A short shaft is needed to join a belt pulley's hollow hub to a clamp coupling on the cross shaft of a gantry drive. The hub has a 16 mm bore with a keyway for a 5 x 5 x 25 mm parallel key. Its outside, only 25 mm across, sits in a ball bearing that must not be squeezed. Measured from the hub's end face, another shaft fills the bore from 38 mm inward. On the other side, the coupling's 25 mm bore starts 12 mm out and accepts a shaft up to 30 mm deep. The torque reverses constantly and peaks at 36 N m. We build ten machines a year with two of these in each, 20 in all.

The part is round and stepped, so it is turned from C45 bar in two set-ups, and the keyseat is then milled.

The 25 mm end is 42 mm long and fills the coupling's 30 mm of grip. Its step rests on the hub's end face and sets the depth. The thin end goes 32 mm into the bore, 6 mm short of the other shaft.

That end measures 16.01 mm, a light k6 fit. The hub wall is only 4.5 mm thick, so a heavy press fit would swell it under the bearing. The key therefore carries the torque: 36 N m at 8 mm radius is 4.5 kN, or about 112 MPa on 20 mm of straight key standing 2 mm proud.

The seat is 3 mm deep. Counting only a 13 mm core, the shear stress is 83 MPa, which C45 takes with reserve. Both ends have 1 mm chamfers for entry.

The part in FreeCAD (millimetres):

```python
"""Hub stub."""

import FreeCAD as App
import Part
from FreeCAD import Vector

HUB_BORE = 16
STUB_JOURNAL = HUB_BORE + 0.01  # k6: the key carries the torque, and a tighter stub would swell the hub under its bearing
STUB_KEY = (25, 5, 5, 3)
STUB_KEY_AT = 17
HUB_STUB = (-42, 32)
SHAFT_END = 25


def disc(d, z):
    low, high = z
    return Part.makeCylinder(d / 2, high - low, Vector(0, 0, low))


def keyseat(key, d, z):
    length, width, _, depth = key
    x = -d / 2 - 1
    r = width / 2
    low, high = z - length / 2 + r, z + length / 2 - r
    outline = Part.Wire([
        Part.LineSegment(Vector(x, r, low), Vector(x, r, high)).toShape(),
        Part.Arc(Vector(x, r, high), Vector(x, 0, high + r), Vector(x, -r, high)).toShape(),
        Part.LineSegment(Vector(x, -r, high), Vector(x, -r, low)).toShape(),
        Part.Arc(Vector(x, -r, low), Vector(x, 0, low - r), Vector(x, r, low)).toShape(),
    ])
    return Part.Face(outline).extrude(Vector(depth + 1, 0, 0))


p = disc(SHAFT_END, (HUB_STUB[0], 0))
p = p.fuse(disc(STUB_JOURNAL, (0, HUB_STUB[1]))).removeSplitter()
ends = [e for e in p.Edges if any(abs(e.CenterOfMass.z - z) < 0.001 for z in HUB_STUB)]
p = p.makeChamfer(1, ends)
p = p.cut(keyseat(STUB_KEY, HUB_BORE, STUB_KEY_AT))

result = p
Part.show(result)
```
